Design the sliding jaw that carries a user's finger on an air gripper; 4,000 a year, two per gripper, on opposite sides. Datum: the gripper's centre, level with the finger face; x outward, z into the body. Sizes in mm, jaws shut.

- Body: T-slot, neck 9 wide up to z 6, then 14.5 x 6.5. It ends at x 25, and the jaw mustn't stand out when shut.
- Wedge: flank through x 5, z 13.15, leaning inward 1 in 2.5 towards the finger. Its wing lies 2.715 to 5.385 square out from the flank, 7 wide, on a 3.5 web. It enters from the finger side and moves the jaw 2 mm out.
- Wedge ears, 3.45 thick, pass on the centre plane.
- A fixed plate reaches x 9.5 between z 0.5 and 1.5.
- Finger: M3 at x 13.5 and 21.5, sleeves 5 across, 2 deep.

Load: up to 176 N along x, 50 mm below the finger face.

The finger's load acts 59 mm from the guide's middle and makes 10.4 N m, so the jaw is as long as the body allows: 23 mm. That leaves 4 mm between the two inner ends for the ears.

I mill it from 16MnCr5 flat bar, then case-harden and grind it, because body and wedge both slide on it. The neck is 8.95 mm wide and the crossbar 6.45 mm high, each with 0.05 mm of play. The crossbar's 14.2 mm width runs free, so only the neck guides sideways.

A sloping T-slot holds the wedge's wing. Two lips, 2.4 mm thick over most of their height, let it pull the jaw shut. A 0.5 mm funnel below helps the wing in.

The underside is cut back 1.7 mm over the inner 8 mm to pass the plate. Finger threads go 8 mm deep; below the sleeve seats 6 mm remain. The shape is symmetrical across its width, so the same jaw serves both sides.

The model, in build123d:

```python
"""Base jaw. Its origin lies under the inner end, level with the finger face: with the jaw shut, 2 mm out from the gripper's centre."""

from math import atan, cos, degrees, radians, sin, tan
from build123d import *

M2, M3, M4, M5 = 2, 3, 4, 5
PITCH = {M2: 0.4, M3: 0.5, M4: 0.7, M5: 0.8}
TAP_DRILL = {d: d - pitch for d, pitch in PITCH.items()}
MOUTH = 0.25  # chamfer of a hole's mouth
EDGE = 0.3  # broken edges and lead-ins
JAW_STROKE = 2
PISTON_STROKE = 5
RATIO = JAW_STROKE / PISTON_STROKE
SLOPE = degrees(atan(RATIO))  # of the wedge, from the piston's axis
LENGTH = 50
NOSE_ANGLE = 30
NECK_WIDTH, ROOF_Z = 9, 11.9  # the gap over the jaws stays under the 1 mm of IP40
BAR_WIDTH, BAR_HEIGHT, BAR_Z = 14.5, 6.5, 4.5  # the crossbar carries the fingers' moment
WEDGE_WIDTH, WEDGE_HEIGHT = 7, 6.4  # 0.25 clear of roof and guard plate at the stops
CORE_LENGTH, WEB_WIDTH = 10, 3.5
HOOK_GAP, WING_THICK = 2.7, 2.7  # square to the slope, with room for the grinding wheel
FREE_GAP = 0.15
HOOK_LEAD = 0.5  # lead-in of wings, ears and the jaws' slots
WEDGE_Z = (ROOF_Z + PISTON_STROKE + WEDGE_HEIGHT) / 2  # with the jaws shut
JAW_PROUD = 1.5
JAW_LENGTH = 23
JAW_X = LENGTH / 2 - JAW_LENGTH  # shut, it is flush with the housing
JAW_PLAY = 0.05  # in the coated slot; any jaw fits any housing
JAW_NECK, JAW_BAR = NECK_WIDTH - JAW_PLAY, BAR_WIDTH - 2 * FREE_GAP
JAW_BAR_Z = JAW_PROUD + BAR_Z + JAW_PLAY / 2
JAW_HEIGHT = JAW_BAR_Z + BAR_HEIGHT - JAW_PLAY
JAW_BEVEL = 0.9  # of the outer end's upright edges, at 30 degrees to the end face
JAW_STEP_LENGTH, JAW_STEP = 8, JAW_PROUD + 0.2  # passes over the guard plate
FINGER_HOLE_X, FINGER_PITCH, FINGER_THREAD = 11.5, 8, 8  # M3
SLEEVE_D, SLEEVE_DEPTH = 5, 2  # H7 seats for the fingers' centring sleeves
HOOK_SLOT_WIDTH, WEB_SLOT_WIDTH, LIP_GAP = WEDGE_WIDTH + 2 * FREE_GAP, WEB_WIDTH + 2 * FREE_GAP, 0.3
UP = (Align.CENTER, Align.CENTER, Align.MIN)
DOWN = (Align.CENTER, Align.CENTER, Align.MAX)


def on_slope(out, down, origin=(CORE_LENGTH / 2, 0)):
    """The (x, z) that lies so far out from the flank of the wedge's core, and so far down along it."""
    a = radians(SLOPE)
    return origin[0] + out * cos(a) - down * sin(a), origin[1] - out * sin(a) - down * cos(a)


def slope_band(inner, outer, origin=(CORE_LENGTH / 2, 0)):
    """A strip along the slope that runs out of wedge and jaw at both ends."""
    return [on_slope(out, down, origin) for out, down in ((inner, -ROOF_Z), (inner, 2 * ROOF_Z), (outer, 2 * ROOF_Z), (outer, -ROOF_Z))]


def slope_x(out, z, origin):
    """Where a face that lies so far out from the core's flank passes the height z."""
    return origin[0] + out / cos(radians(SLOPE)) + (z - origin[1]) * RATIO


def jaw_outline(width):
    """A jaw seen from its finger face: lead-ins at the inner end, bevels at the outer."""
    y, back = width / 2, JAW_BEVEL * tan(radians(NOSE_ANGLE))
    half = [(0, EDGE - y), (EDGE, -y), (JAW_LENGTH - back, -y), (JAW_LENGTH, JAW_BEVEL - y)]
    return half + [(x, -y) for x, y in reversed(half)]


JAW_SLOPE_ORIGIN = (CORE_LENGTH / 2 - JAW_X, JAW_PROUD + WEDGE_Z)
THROAT_Z = JAW_STEP + HOOK_LEAD  # where the funnel in a jaw's underside meets its sloping slot
THROAT_X = slope_x(HOOK_GAP + WING_THICK / 2, THROAT_Z, JAW_SLOPE_ORIGIN)
THROAT_LENGTH = WING_THICK / cos(radians(SLOPE))
FINGER_HOLES = [(FINGER_HOLE_X, 0), (FINGER_HOLE_X + FINGER_PITCH, 0)]


def drilled_depth(d, thread):
    """A blind thread's hole goes two pitches further."""
    return thread + 2 * PITCH[d]


def tapped_hole(d, thread, drilled=None):
    """What drill, tap and countersink take out below z = 0."""
    with BuildPart(mode=Mode.PRIVATE) as hole:
        Cylinder(TAP_DRILL[d] / 2, drilled or drilled_depth(d, thread), align=DOWN)
        Cylinder(d / 2, thread, align=DOWN)
        Cone(d / 2, d / 2 + MOUTH, MOUTH, align=DOWN)
    return hole.part


thread = tapped_hole(M3, FINGER_THREAD)
with BuildPart() as jaw:
    with BuildSketch():
        Polygon(*jaw_outline(JAW_NECK), align=None)
    extrude(amount=JAW_BAR_Z)
    with BuildSketch(Plane.XY.offset(JAW_BAR_Z)):
        Polygon(*jaw_outline(JAW_BAR), align=None)
    extrude(amount=JAW_HEIGHT - JAW_BAR_Z)
    chamfer(jaw.edges().group_by(Axis.Z)[-1], EDGE)
    Box(2 * JAW_STEP_LENGTH, NECK_WIDTH, JAW_STEP, align=UP, mode=Mode.SUBTRACT)

    # Sloping T-slot: room for the wedge's core, its web between the lips, and its wing
    for inner, outer, width in ((-CORE_LENGTH, LIP_GAP, HOOK_SLOT_WIDTH), (LIP_GAP, HOOK_GAP, WEB_SLOT_WIDTH), (HOOK_GAP, HOOK_GAP + WING_THICK, HOOK_SLOT_WIDTH)):
        with BuildSketch(Plane.XZ):
            Polygon(*slope_band(inner, outer, JAW_SLOPE_ORIGIN), align=None)
        extrude(amount=width / 2, both=True, mode=Mode.SUBTRACT)

    # Funnel for the wing
    with BuildSketch(Plane.XY.offset(JAW_STEP)):
        with Locations((THROAT_X, 0)):
            Rectangle(THROAT_LENGTH + 2 * HOOK_LEAD, WEDGE_WIDTH + 2 * HOOK_LEAD)
    extrude(amount=HOOK_LEAD, taper=45, mode=Mode.SUBTRACT)

    # Finger threads under their sleeve seats
    with Locations(Rot(180, 0, 0)):
        with Locations(*FINGER_HOLES):
            add(thread, mode=Mode.SUBTRACT)
            CounterSinkHole(SLEEVE_D / 2, SLEEVE_D / 2 + MOUTH, SLEEVE_DEPTH, 90)

result = jaw.part
```
